Each end of two sliding carriage blocks needs a part that keeps a ball bush in its bore and serves as the mark for reading the carriage's position, which makes four a year. Taking the axis of the 20 mm rail as datum, the block's end face is 40 mm wide and 42 mm high about it, with a 32 mm bore in which the bush ends flush; a felt ring, 32 mm outside and 20 mm inside, must find a seat on the outer face. The scale lies flat on the deck, its top 26 mm below the axis and its width from 7 to 19 mm to one side, and at the end of travel the hand-pushed 45 kg carriage stops through the felt and this part.

The part is pressed between felt and block when the carriage stops, so a thin flat plate serves: 3 mm aluminium, laser-cut.

Its 22 mm bore clears the rail by 1 mm and leaves a 5 mm wide shoulder over the end of the bush. The felt ring is glued over the same shoulder.

The outline follows the block's 40 mm width and its top, but reaches 4 mm lower. This toe ends 25 mm below the axis, 1 mm above the scale, so the eye has little height to bridge and nothing rubs. All four plates have it, which keeps them identical.

Two M3 countersunk screws at opposite corners hold the plate. At 22.6 mm from the axis they miss both the bush's bore and the felt, and their heads lie flush. They are drilled and countersunk after cutting.

The model, in FreeCAD:

```python
"""End plate. It keeps a ball bush in; its toe reaches down to the rule, which is read at its face."""

import FreeCAD as App
import Part
from FreeCAD import Vector

CLEAR = {3: 3.4, 4: 4.5, 5: 5.5, 6: 6.6, 8: 9, 10: 11, 12: 13.5}
SUNK_HEAD = 2.24  # ISO 10642 head, in diameters
CARRIAGE_W = 40
CARRIAGE_H = 42
END_PLATE_T = 3
END_PLATE_BORE = 22
END_PLATE_TOE = 4
END_PLATE_SCREW = (15.5, 16.5)


def drilled(shape, d, depth, top):
    return shape.cut(Part.makeCylinder(d / 2, depth, top - Vector(0, 0, depth)))


def countersunk(shape, d, depth, top):
    shape = drilled(shape, CLEAR[d], depth, top)
    sink = (SUNK_HEAD * d - CLEAR[d]) / 2
    return shape.cut(Part.makeCone(CLEAR[d] / 2, SUNK_HEAD * d / 2, sink, top - Vector(0, 0, sink)))


END_PLATE_SCREWS = [(side * END_PLATE_SCREW[0], side * END_PLATE_SCREW[1]) for side in (-1, 1)]

plate = Part.makeBox(
    CARRIAGE_W,
    CARRIAGE_H + END_PLATE_TOE,
    END_PLATE_T,
    Vector(-CARRIAGE_W / 2, -CARRIAGE_H / 2 - END_PLATE_TOE, 0),
)
corners = [e for e in plate.Edges if abs(e.CenterOfMass.z - END_PLATE_T / 2) < 1e-6]
plate = plate.makeFillet(1, corners)
plate = drilled(plate, END_PLATE_BORE, END_PLATE_T, Vector(0, 0, END_PLATE_T))
for x, y in END_PLATE_SCREWS:
    plate = countersunk(plate, 3, END_PLATE_T, Vector(x, y, END_PLATE_T))

result = plate
Part.show(result)
```
